The weather skin of a 10 kV post arrester covers a finished core. Distances are from the middle of a bare belt on the core, up toward the conductor or down toward the crossarm.
- Up: steel 53 mm across to 16 mm, a 30 mm rod to 48 mm, then a 38 mm steel barrel, covered to 73 mm.
- Down: the same 53 mm steel to 25 mm, a 52 mm tube to 121 mm, then a 60 mm steel barrel, covered to 159 mm.
- The 53 mm steel is a cup round the rod, open at the top: 44 mm bore, 37 mm deep from its lip. Four 4 mm holes run through its wall 18 mm below the middle.
- The tube has two vent grooves on opposite sides, 6 by 32 mm and 7 mm deep, centred 89 mm below the middle.
- The belt, 10.5 mm wide, stays bare for a clamp. Its arms leave 3 mm above the middle.
- Cover at least 3 mm thick.
- Creepage at least 372 mm end to end, at 12 kV.
- The way through air from the top barrel to an arm must exceed the 79 mm spark gap.
- Rain, ice, -40 to +40 C; it must split, not shatter, if the core bursts.
- 20,000 a year, from one mould.

Silicone sheds water, stays soft at -40 C and tears where porcelain would shatter. It is injected round the primed core, so it bonds to the core, and it fills the space round the rod. Through the cup and its four holes the rubber above the belt joins the rubber below. Only the cup's wall is left unprimed, so that the rubber in it shrinks onto the rod as it cools. The mould parts along the axis and shuts on the bare belt.

The trunk is 59 mm across, which leaves 3.5 mm over the tube and 3.0 over the steel. Five sheds at a pitch of 30 mm bring the creepage to about 600 mm. They alternate between 150 and 126 mm, so the large rims stand 60 mm apart and dripping water bridges them less easily. The one shed above the belt makes the way from barrel to arm 93 mm.

Each shed slopes 6 degrees on top to run off and 1 degree below, and thins to a 2.2 mm rim, so it leaves the mould easily. Thicker collars cover the end fittings, and a cone at the top leads rain away from the seal.

The part in build123d (millimetres):

```python
"""Housing, drawn upside down: Z runs from the conductor toward the crossarm, and the belt's middle is at Z = 119."""

from math import cos, radians, tan
from build123d import *

ROD_D = 30  # 180 MPa at 4 kN across the head; the bores round it are drawn as crimped
ROD_Z = 40
ROD_L = 140
ROD_CHAMFER = 1
BARREL_EDGE = 2
SEAL_W, SEAL_DEPTH = 2, 1  # grooves that key the rubber
SEAL_AT = (4, 8)  # from the mouth, on a lip that is not crimped
LEAD_IN = 0.5
BARREL_D = 60
SHOULDER_Z = 322
SHOULDER_EDGE = 1.2
STUD_D = 20
STUD_L = 48
STUD_CHAMFER, STUD_ROOT = 1.6, 0.8
RIBS, RIB_W, RIB_H = 8, 3.5, 0.25  # they rise between the crimping dies
BASE_H, BASE_SOCKET, BASE_EDGE = 82, 68, 1
BOLT_D = 8
BOLT_HEAD = 5.3
BOLT_X = 23
LOCK_T = 2
KEEPER_T = 6
FACE_Z = BOLT_HEAD + LOCK_T + KEEPER_T
HEAD_D, HEAD_FACE_D, RIM_H = 66, 64.5, 11
NECK_D, NECK_FILLET = 35, 5
DOME_H, DOME_R = 21.5, 45
FLARE_H = (26, 29)  # from the neck out to the barrel
HEAD_BARREL_D, HEAD_H = 38, 58  # slim, so that the way round the last shed is 93 mm, well over the gap
GROOVE_W, GROOVE_DEPTH, GROOVE_R, GROOVE_FLANK, GROOVE_DRAFT = 30, 9.5, 5, 52, 2
VEE_L, VEE_SLOPE, MOUTH_SLOPE = 24, 20, 5  # under the keeper the floor is a V that centres the conductor
SEAT_D, SEAT_W = 53, 10.5  # the electrode's belt, free of rubber and greased against the weather
SEAT_PLAY = 0.04  # comes off the electrode; the band screws take it up
BAND_Z = 119
HOUSING_Z = (53, 278)
CUFF_D, CUFF_H = 44, 7  # a cone that sheds the rain from the head's seal
TRUNK_Z = (89, 237)
TRUNK_D, COLLAR_D = 59, 67.5
BEAD_D, BEAD_H, BEAD_EDGE = 70.5, 4, 1.4
SHED_D = (150, 126, 150, 126, 150)
SHED_Z, SHED_PITCH = 105, 30
SHED_RIM, SHED_EDGE, SHED_ROOT = 2.2, 1, 4
SHED_SLOPE, SHED_DRAFT = 6, 1  # the weather side, the sheltered side
SEAM_W, SEAM_H = 0.6, 0.2  # the mould's parting line
SEAT_AT, HUB_H, ELECTRODE_H = 16, 41, 80  # from the cup's lip
CUP_D, CUP_H = 44, 37  # the rod meets metal only at its floor; its wall is not primed, so that the rubber in it shrinks onto the rod
PASSAGES, PASSAGE_D, PASSAGE_AT = 4, 4, 34  # rubber and air run through the cup's wall, behind the seals
THREAD_D = 39
THREAD_CHAMFER = 1.5
SPIGOT_D, SPIGOT_THREAD = 35.7, 18  # crimped beyond the thread
SLEEVE_D, SLEEVE_BORE, SLEEVE_L = 52, 36, 160  # at 4 kN across the head: 90 MPa, and 0.4 degrees of bend along the stack
SLEEVE_THREADS, SLEEVE_RELIEFS, RELIEF_D = (22, 26), (5, 1), 39.4  # depths at the electrode's end and the plug's
VENT_W, VENT_L, VENT_AT, VENT_SKIN = 6, 32, 64, 1  # two grooves; their skin keeps the rubber out, and bursts if the stack fails
ELECTRODE_Z = BAND_Z - SEAT_AT
ELECTRODE_SEALS = [*SEAL_AT, *[2 * SEAT_AT - at for at in SEAL_AT]]
ELECTRODE_SOCKET = ROD_Z + ROD_L - ELECTRODE_Z
HEAD_SOCKET = FACE_Z + HEAD_H - ROD_Z
SLEEVE_Z = ELECTRODE_Z + HUB_H
BASE_Z = SHOULDER_Z - BASE_H
BASE_COVERED = HOUSING_Z[1] - BASE_Z
ON_FLOOR = (Align.CENTER, Align.CENTER, Align.MIN)


def corners(sketch, *points):
    """The sketch's vertices at these points."""
    return [sketch.vertices().sort_by_distance((*point, 0))[0] for point in points]


def radial_planes(d, count, z):
    """Evenly round a cylinder's skin, facing outward."""
    return [Plane(Rot(Z=360 * k / count) * Pos(d / 2, 0, z) * Rot(Y=90)) for k in range(count)]


def base_barrel():
    bore, barrel, top = SLEEVE_D / 2, BARREL_D / 2, BASE_H + STUD_L
    with BuildPart() as base:
        with BuildSketch(Plane.XZ) as section:
            Polygon((0, BASE_SOCKET), (bore, BASE_SOCKET), (bore, 0), (barrel, 0),
                    (barrel, BASE_H), (STUD_D / 2, BASE_H), (STUD_D / 2, top), (0, top), align=None)
            fillet(corners(section, (barrel, 0)), BASE_EDGE)
            fillet(corners(section, (barrel, BASE_H)), SHOULDER_EDGE)
            fillet(corners(section, (STUD_D / 2, BASE_H)), STUD_ROOT)
            chamfer(corners(section, (STUD_D / 2, top)), STUD_CHAMFER)
            chamfer(corners(section, (bore, 0)), LEAD_IN)
            with Locations([(barrel, at) for at in SEAL_AT]):
                Rectangle(2 * SEAL_DEPTH, SEAL_W, mode=Mode.SUBTRACT)
        revolve(axis=Axis.Z)
    return base.part


def make_base_fitting():
    length = BASE_H - BASE_COVERED - SHOULDER_EDGE
    with BuildPart() as base:
        with Locations((0, 0, BASE_COVERED)):  # the crimp's ridges, which run out at both ends
            Cylinder(BARREL_D / 2 + RIB_H, length, align=ON_FLOOR)
        chamfer(base.edges().filter_by(GeomType.CIRCLE), SHOULDER_EDGE)
        with BuildSketch(Plane.XY.offset(BASE_COVERED)):
            with PolarLocations(BARREL_D / 2, RIBS):
                Trapezoid(RIB_W + 8 * RIB_H, 4 * RIB_H, 30, rotation=-90)
        extrude(amount=length, mode=Mode.INTERSECT)
        add(base_barrel())
    return base.part


def make_head_fitting():
    bore, barrel, neck = ROD_D / 2, HEAD_BARREL_D / 2, NECK_D / 2
    with BuildPart() as head:
        with BuildSketch(Plane.XZ) as section:
            with BuildLine():
                Polyline((neck, DOME_H), (neck, FLARE_H[0]), (barrel, FLARE_H[1]), (barrel, HEAD_H), (bore, HEAD_H),
                         (bore, HEAD_H - HEAD_SOCKET), (0, HEAD_H - HEAD_SOCKET), (0, 0), (HEAD_FACE_D / 2, 0), (HEAD_D / 2, RIM_H))
                RadiusArc((HEAD_D / 2, RIM_H), (neck, DOME_H), -DOME_R)
            make_face()
            fillet(corners(section, (neck, DOME_H), (neck, FLARE_H[0])), NECK_FILLET)
            fillet(corners(section, (barrel, HEAD_H)), BARREL_EDGE)
            chamfer(corners(section, (bore, HEAD_H)), LEAD_IN)
            with Locations([(barrel, HEAD_H - at) for at in SEAL_AT]):
                Rectangle(2 * SEAL_DEPTH, SEAL_W, mode=Mode.SUBTRACT)
        revolve(axis=Axis.Z)
        add(conductor_groove(), mode=Mode.SUBTRACT)
        with GridLocations(2 * BOLT_X, 0, 2, 1):
            Cylinder(BOLT_D / 2, DOME_H + 1, align=ON_FLOOR, mode=Mode.SUBTRACT)
    return head.part


def conductor_groove():
    """The seat as cast: it deepens, and its floor flattens, from the middle toward both mouths."""
    with BuildPart() as groove:
        for y, slope in ((0, VEE_SLOPE), (VEE_L / 2, VEE_SLOPE), (HEAD_D / 2 + 1, MOUTH_SLOPE)):
            root = GROOVE_DEPTH - GROOVE_R + GROOVE_R / cos(radians(slope))
            with BuildSketch(Plane((0, -y, y * tan(radians(GROOVE_DRAFT))), (1, 0, 0), (0, -1, 0))) as section:
                with Locations((0, GROOVE_W / 2 * tan(radians(GROOVE_FLANK)))):
                    Triangle(a=HEAD_D, B=GROOVE_FLANK, C=GROOVE_FLANK, align=(Align.CENTER, Align.MAX))
                with Locations((0, root)):
                    Triangle(a=4 * HEAD_D, B=slope, C=slope, align=(Align.CENTER, Align.MAX), mode=Mode.INTERSECT)
                fillet(section.vertices().sort_by(Axis.Y)[-3:], GROOVE_R)
        loft(ruled=True)
        mirror(about=Plane.XZ)
    return groove.part


def make_middle_electrode():
    bore, cup, hub, thread, spigot = ROD_D / 2, CUP_D / 2, (SEAT_D - SEAT_PLAY) / 2, THREAD_D / 2, SPIGOT_D / 2
    step = HUB_H + SPIGOT_THREAD
    with BuildPart() as electrode:
        with BuildSketch(Plane.XZ) as section:
            Polygon((0, ELECTRODE_SOCKET), (bore, ELECTRODE_SOCKET), (bore, CUP_H), (cup, CUP_H), (cup, 0), (hub, 0), (hub, HUB_H),
                    (thread, HUB_H), (thread, step), (spigot, step + THREAD_CHAMFER), (spigot, ELECTRODE_H), (0, ELECTRODE_H), align=None)
            fillet(corners(section, (cup, 0), (hub, 0)), BARREL_EDGE)
            chamfer(corners(section, (bore, CUP_H), (spigot, ELECTRODE_H)), LEAD_IN)
            with Locations([(hub, at) for at in ELECTRODE_SEALS]):
                Rectangle(2 * SEAL_DEPTH, SEAL_W, mode=Mode.SUBTRACT)
        revolve(axis=Axis.Z)
        with Locations(radial_planes(SEAT_D, PASSAGES, PASSAGE_AT)):
            Hole(PASSAGE_D / 2, hub - bore)
    return electrode.part


def make_core_rod():
    with BuildPart() as rod:
        Cylinder(ROD_D / 2, ROD_L, align=ON_FLOOR)
        chamfer(rod.edges().filter_by(GeomType.CIRCLE), ROD_CHAMFER)
    return rod.part


def make_stack_sleeve():
    with BuildPart() as sleeve:
        Cylinder(SLEEVE_D / 2, SLEEVE_L, align=ON_FLOOR)
        chamfer(sleeve.edges().filter_by(GeomType.CIRCLE), LEAD_IN)
        Hole(SLEEVE_BORE / 2)
        for z, thread, relief in zip((0, SLEEVE_L), SLEEVE_THREADS, SLEEVE_RELIEFS):
            with Locations((0, 0, z)):
                Cylinder(THREAD_D / 2, 2 * thread, mode=Mode.SUBTRACT)
                Cylinder(RELIEF_D / 2, 2 * relief, mode=Mode.SUBTRACT)
        with BuildSketch(*radial_planes(SLEEVE_BORE + 2 * VENT_SKIN, 2, VENT_AT)):
            SlotOverall(VENT_L, VENT_W)
        extrude(amount=SLEEVE_D / 2, mode=Mode.SUBTRACT)
    return sleeve.part


def make_core():
    """The shell of the closed core as it lies in the housing's mould."""
    with BuildPart() as core:
        add(Pos(Z=FACE_Z) * make_head_fitting())
        add(Pos(Z=ROD_Z) * make_core_rod())
        add(Pos(Z=ELECTRODE_Z) * make_middle_electrode())
        add(Pos(Z=SLEEVE_Z) * make_stack_sleeve())
        add(Pos(Z=BASE_Z) * make_base_fitting())
    return core.part


trunk, collar, bead, tip = TRUNK_D / 2, COLLAR_D / 2, BEAD_D / 2, SHED_RIM / 2
(bottom, top), (low, high), step = HOUSING_Z, TRUNK_Z, collar - trunk
sheds = []
for k, d in enumerate(SHED_D):
    z, reach = SHED_Z + k * SHED_PITCH, d / 2 - trunk
    sheds += [(trunk, z - tip - reach * tan(radians(SHED_SLOPE))), (d / 2, z - tip),
              (d / 2, z + tip), (trunk, z + tip + reach * tan(radians(SHED_DRAFT)))]
outline = [(0, bottom - CUFF_H), (CUFF_D / 2, bottom - CUFF_H),
           (bead, bottom), (bead, bottom + BEAD_H), (collar, bottom + BEAD_H), (collar, low), (trunk, low + step), *sheds,
           (trunk, high - step), (collar, high), (collar, top - BEAD_H), (bead, top - BEAD_H), (bead, top), (0, top)]
core = make_core()
with BuildPart() as housing:
    with BuildSketch(Plane.XZ) as section:
        Polygon(*outline, align=None)
        fillet(corners(section, *[p for p in sheds if p[0] == trunk]), SHED_ROOT)
        fillet(corners(section, *[p for p in sheds if p[0] > trunk]), SHED_EDGE)
        fillet(corners(section, *[p for p in outline if p[0] == bead]), BEAD_EDGE)
    revolve(axis=Axis.Z)
    with BuildSketch(Plane.YZ):  # the seam
        add(section.sketch_local)
        mirror(about=Plane.YZ)
        offset(amount=SEAM_H)
    extrude(amount=SEAM_W / 2, both=True)
    with BuildSketch(Plane.XY.offset(BAND_Z)):  # the mould shuts on the electrode
        Circle(collar)
        Circle(SEAT_D / 2 - SEAL_DEPTH, mode=Mode.SUBTRACT)
    extrude(amount=SEAT_W / 2, both=True, mode=Mode.SUBTRACT)
    add(core, mode=Mode.SUBTRACT)

result = housing.solids().sort_by(SortBy.VOLUME)[-1]  # no rubber reaches the rooms inside the core
```
